This part closes the back of a robot hand's palm. x runs across from the middle, y back from the palm cover's edge, z up from the wrist.

- Cover edge, half width: 22 mm at z = 0, 32.5 at 10, 37 at 28, 38 from 50 to 70, 36.8 at 76.5. Its top falls 2° toward +x, from z = 76.5 at x = −36.8 to 73.9 at 36.8.
- Frame: 2.4 mm through holes at (±17.5, 46), back face y = 4.8; M1.6 threads at (±21.5, 8.3), face y = 11.
- Motors reach y = 21.7 at x = ±9.1 and 19.9 at ±27.3. At their flanges, 9 to 14.5 mm below the knuckles' axes, it is 1.1 mm more over a width of 8.4 mm. The motors are 12 mm in diameter, 11.7 mm at z = 46, and lean with the knuckles.
- Four knuckles, 15.1 mm wide, rise through the top and reach 16.9 mm behind their axes, with 2 mm corners. Their 6 mm pin heads stand 0.9 mm proud. Axes (x, y, z): (−27.3, 3.2, 76), (−9.1, 5, 80), (9.1, 5, 78), (27.3, 3.2, 72.5), leaning −1.5, 0, 1 and 3°.
- A 7 mm button at z = 25 has a 9 mm flange, outer face y = 22, and a crown 2 mm higher that must stay below the skin.

It bears only handling. Volume: 1,000 a year.

A curved cover with bosses, at 1,000 a year, suits injection moulding; PC-ABS stands handling. The shell pulls straight toward the back, so its sides have 1° of draft.

The skin is up to 24.8 mm deep with a 1.5 mm wall, which leaves 1.6 mm behind the middle motors and about 0.5 mm behind their flanges. Three inner ribs, at x = 0 and ±17.5, stand between the motors and stiffen the flat back.

Two long bosses land on the frame at y = 4.8. Tapping screws, 2.2 × 16 mm, come through the frame from the palm side. The bosses are clear up to y = 9.3, and the screws bite over the last 6.7 mm, point included. The bosses' cores stop 1.3 mm short of the wall, so the plastic there is 2.8 mm thick, nearly twice the wall, and is likely to leave sink marks on the back; the cores should go 1.3 mm deeper. At the heel, two M1.6 screws go in from outside, their heads sunk in wells 3.8 mm above the frame.

The notches leave 0.3 mm beside each knuckle and 0.15 mm at its rear corners. A thick ring round the 7.3 mm button hole stops the button's flange at y = 22.

The part in FreeCAD (millimetres):

```python
"""Back shell."""

import math

import FreeCAD as App
import Part
from FreeCAD import Vector

PALM = [(0, 22, 20, 21, 2, 2), (4.5, 27.5, 21.5, 22, 2.2, 2.5), (10, 32.5, 22, 23.3, 2.4, 3.2), (18, 35.8, 20.5, 24.2, 2.7, 3.9),
        (28, 37, 15, 24.7, 3, 4.5), (38, 37.5, 9.5, 24.7, 3.6, 5), (50, 38, 7, 24.8, 4, 5.4), (62, 38, 6.5, 24.8, 4, 6),
        (70, 38, 5.5, 24.8, 4, 6), (74, 37.7, 4, 23.6, 4, 6), (76.5, 36.8, 2, 20.6, 4, 6)]
SHELL_WALL, DRAFT = 1.5, 1
TOP_TILT, TILT_FROM = 2, 62  # above this height the sections tip toward the little finger, the last one by this angle
NOTCH_W = 16
NOTCH_DEPTH = 9.5
SHELL_SCREWS, SHELL_THREAD_Y = [(-17.5, 46), (17.5, 46)], 9.3
HEEL_SCREWS = [(-21.5, 8.3), (21.5, 8.3)]
HEEL_SEAT = 3.8
BUTTON_Z = 25
BUTTON_D = 7
BUTTON_SEAT = 22
FRAME_T = 4.8
FRAME_RAIL = 11
MODULE = 0.6
TEETH = 24
WORM_PITCH_D = 7
WHEEL_PITCH_R = MODULE * TEETH / 2
CENTRES = WHEEL_PITCH_R + WORM_PITCH_D / 2
BUSH_L = 2
BUSH_FLANGE = 0.5
END_PLAY = 0.05
FLOOR_BACK = CENTRES + 7.1
PIN_HEAD_D = 6
PIN_HEAD = 0.8
PITCH = 18.2
# name, x, y, z, fan
FINGERS = [("Index", -1.5 * PITCH, 3.2, 76, -1.5), ("Middle", -0.5 * PITCH, 5, 80, 0),
           ("Ring", 0.5 * PITCH, 5, 78, 1), ("Little", 1.5 * PITCH, 3.2, 72.5, 3)]
HUB_W = 10
KNUCKLE_GAP = HUB_W + 2 * (BUSH_FLANGE + END_PLAY)
KNUCKLE_W = KNUCKLE_GAP + 2 * BUSH_L
BACK = Vector(0, 1, 0)
SIDE = App.Placement(Vector(0, 0, 0), App.Rotation(Vector(1, 1, 1), 120))  # sketch plane (y, z); it extrudes toward +x


def belt(*circles):
    """The outline that runs anticlockwise round circles (u, v, r); r = 0 is a corner, a negative r a hollow."""
    circles = list(circles)
    following = circles[1:] + circles[:1]
    spans = []
    for (u0, v0, r0), (u1, v1, r1) in zip(circles, following):
        way = math.atan2(v1 - v0, u1 - u0) - math.asin((r1 - r0) / math.hypot(u1 - u0, v1 - v0))
        out = Vector(math.sin(way), -math.cos(way), 0)
        spans.append((Vector(u0, v0, 0) + out * r0, Vector(u1, v1, 0) + out * r1))
    edges = []
    for (a, b), (c, _), (u, v, r) in zip(spans, spans[1:] + spans[:1], following):
        edges.append(Part.LineSegment(a, b).toShape())
        if (c - b).Length > 1e-6:
            centre = Vector(u, v, 0)
            middle = (b - centre) + (c - centre)
            edges.append(Part.Arc(b, centre + middle * (abs(r) / middle.Length), c).toShape())
    return Part.Face(Part.Wire(edges))


def plate(u0, u1, v0, v1, r=0.0):
    """A rectangle between its limits, with corner radius r."""
    return belt((u0 + r, v0 + r, r), (u1 - r, v0 + r, r), (u1 - r, v1 - r, r), (u0 + r, v1 - r, r))


def prism(outline, low, high, place):
    """An outline extruded between two heights over its own plane, then put in place."""
    solid = outline.translated(Vector(0, 0, low)).extrude(Vector(0, 0, high - low))
    return solid.transformed(place.toMatrix())


def blend(rows, t):
    """The row at place t (0 to the last index) on smooth curves that never overshoot the rows."""
    k = min(int(t), len(rows) - 2)
    t -= k

    def slope(i, j):
        a, b = rows[i][j] - rows[max(i - 1, 0)][j], rows[min(i + 1, len(rows) - 1)][j] - rows[i][j]
        return a + b if i in (0, len(rows) - 1) else 2 * a * b / (a + b) if a * b > 0 else 0

    return [(1 + 2 * t) * (1 - t) ** 2 * a + t * (1 - t) ** 2 * slope(k, j) + t * t * (3 - 2 * t) * b + t * t * (t - 1) * slope(k + 1, j)
            for j, (a, b) in enumerate(zip(rows[k], rows[k + 1]))]


def steps(rows, each):
    return [blend(rows, k / each) for k in range(each * (len(rows) - 1) + 1)]


def full(value, n):
    return math.copysign(abs(value) ** (2 / n), value)


def spline(points, start, end):
    """The cubic spline through points at parameters 0, 1, 2..., with the given derivatives at its ends."""
    last = len(points) - 1
    slopes, ratios = [start], [0.0]
    for i in range(1, last):
        ratios.append(1 / (4 - ratios[-1]))
        slopes.append(((points[i + 1] - points[i - 1]) * 3 - slopes[-1]) * ratios[-1])
    slopes.append(end)
    for i in range(last - 1, 0, -1):
        slopes[i] = slopes[i] - slopes[i + 1] * ratios[i]
    third = 1 / 3
    poles = [points[0], points[0] + start * third]
    for i in range(1, last):
        poles.append((points[i] + slopes[i] * third) * 2 - (points[i + 1] - slopes[i + 1] * third))
    poles += [points[-1] - end * third, points[-1]]
    curve = Part.BSplineCurve()
    curve.buildFromPolesMultsKnots(poles, [4] + [1] * (last - 1) + [4], [float(k) for k in range(last + 1)], False, 3)
    return curve.toShape()


def palm_section(z, half, depth, n, way, past):
    """Half a section of the palm, toward the back (way 1) or the palm (-1), drafted from the parting."""
    lean = depth * math.tan(math.radians(DRAFT)) * (1 if way > 0 else 2)
    turns = [k * math.pi / 400 for k in range(401)]
    rise = [full(math.sin(t), n) if 0 < k < 400 else 0 for k, t in enumerate(turns)]
    fall = math.tan(math.radians(TOP_TILT)) * max(z - TILT_FROM, 0) / (PALM[-1][0] - TILT_FROM)
    fine = []
    for t, r in zip(turns, rise):
        x = (half - lean * r) * full(math.cos(t), n)
        fine.append(Vector(x, way * depth * r, z - fall * (x + PALM[-1][1])))
    run = [0.0]
    for a, b in zip(fine, fine[1:]):
        run.append(run[-1] + math.hypot((b.x - a.x) / half, (b.y - a.y) / depth))
    points = [fine[0]]
    for k in range(1, 20):
        s = run[-1] * k / 20
        i = sum(r <= s for r in run) - 1
        points.append(fine[i] + (fine[i + 1] - fine[i]) * ((s - run[i]) / (run[i + 1] - run[i])))
    points.append(fine[-1])
    ends = [Vector(-lean, s * way * depth, fall * lean) * (run[-1] / 20) for s in (1, -1)]
    corners = [fine[-1], *([p - Vector(0, way * past, 0) for p in (fine[-1], fine[0])] if past else []), fine[0]]
    return Part.Wire([spline(points, *ends), *[Part.LineSegment(a, b).toShape() for a, b in zip(corners, corners[1:])]])


def palm_body(way, wall=0.0):
    """One half of the palm's skin, or with a wall the room inside it."""
    rows = [(r[0], r[1], r[3 if way > 0 else 2], r[5 if way > 0 else 4]) for r in steps(PALM, 2)]
    if wall:
        near = [(rows[max(k - 1, 0)], rows[min(k + 1, len(rows) - 1)]) for k in range(len(rows))]
        rows = [(r[0], *(r[j] - wall * math.hypot(1, (b[j] - a[j]) / (b[0] - a[0])) for j in (1, 2)), r[3]) for r, (a, b) in zip(rows, near)]
        rows = [(rows[0][0] - 0.3, *rows[0][1:]), *rows[1:-2], (PALM[-1][0] - wall, rows[-3][1] - 0.2, rows[-3][2] - 0.9, rows[-1][3])]
    body = Part.makeLoft([palm_section(*r, way, 1 if wall else 0) for r in rows], True, False, False, 8)
    return body if wall else body.common(palm_ends())


def palm_ends():
    """What lies between the shells' two drafted end faces."""
    low, high, lean = PALM[0][0] + 0.05, PALM[-1][0] - 0.05, 40 * math.tan(math.radians(DRAFT))
    ends = prism(belt((0, low, 0), (40, low + lean, 0), (40, high + 5, 0), (-40, high + 5, 0), (-40, low + lean, 0)), -60, 60, SIDE)
    top = App.Placement(Vector(-PALM[-1][1], 0, high), App.Rotation(Vector(0, 1, 0), TOP_TILT))
    return ends.cut(prism(belt((0, 0, 0), (41, -lean, 0), (41, 20, 0), (-41, 20, 0), (-41, -lean, 0)), -110, 110, top * SIDE))


def shell_skin():
    """The back shell before it is hollowed."""
    return palm_body(1).cut([Part.makeCone(1.8, 2.15, 20, Vector(x, FRAME_RAIL + HEEL_SEAT, z), BACK) for x, z in HEEL_SCREWS])


def shell_hollows():
    """The room inside the back shell, less its bosses and ribs, and the openings for knuckles and button."""
    room = palm_body(1, SHELL_WALL)
    for x, z in SHELL_SCREWS:  # a stepped core ends 2.8 mm under the skin
        base = Vector(x, FRAME_T, z)
        room = room.cut(Part.makeCone(2.2, 2.5, 24, base, BACK))
        room = room.fuse(Part.makeCone(1.25, 1.17, SHELL_THREAD_Y - FRAME_T, base, BACK))
        room = room.fuse(Part.makeCone(0.92, 0.76, 17.1, base, BACK))
    for x, z in HEEL_SCREWS:
        base = Vector(x, FRAME_RAIL, z)
        room = room.cut(Part.makeCone(2.7, 3.2, 25, base, BACK))
        room = room.fuse(Part.makeCone(1.1, 1, HEEL_SEAT, base, BACK))
    for x in (SHELL_SCREWS[0][0], 0, SHELL_SCREWS[1][0]):
        rib = belt((x - 0.45, 20.4, 0), (x + 0.45, 20.4, 0), (x + 0.55, 26, 0), (x - 0.55, 26, 0))
        room = room.cut(prism(rib, 33, 63, App.Placement()))
    room = room.cut(Part.makeCylinder((BUTTON_D + 3) / 2, 5, Vector(0, BUTTON_SEAT, BUTTON_Z), BACK))

    openings = []
    half = NOTCH_W / 2
    for name, x, y, z, fan in FINGERS:
        place = App.Placement(Vector(x, y, z), App.Rotation(Vector(0, 1, 0), fan))
        notch = belt((-half - 0.2, -10, 0), (half + 0.2, -10, 0), (half - 4.1, FLOOR_BACK - 3.7, 4), (4.1 - half, FLOOR_BACK - 3.7, 4))
        openings.append(prism(notch, -NOTCH_DEPTH, 20 - NOTCH_DEPTH, place))
        reach = KNUCKLE_W / 2 + PIN_HEAD + 0.2
        openings.append(prism(plate(-10, PIN_HEAD_D / 2 + 0.5, -PIN_HEAD_D / 2 - 0.5, 12, 2), -reach, reach, place * SIDE))
    reach = FINGERS[-1][1]
    openings.append(Part.makeBox(2 * reach, FINGERS[1][2] + PIN_HEAD_D / 2 + 0.5 + 5, 20, Vector(-reach, -5, 70)))
    openings.append(Part.makeCylinder((BUTTON_D + 0.3) / 2, 8, Vector(0, BUTTON_SEAT - 1, BUTTON_Z), BACK))
    return room, openings[0].multiFuse(openings[1:]).removeSplitter()


shell = shell_skin()
for hollow in shell_hollows():
    shell = shell.cut(hollow)

result = shell.removeSplitter()
Part.show(result)
```
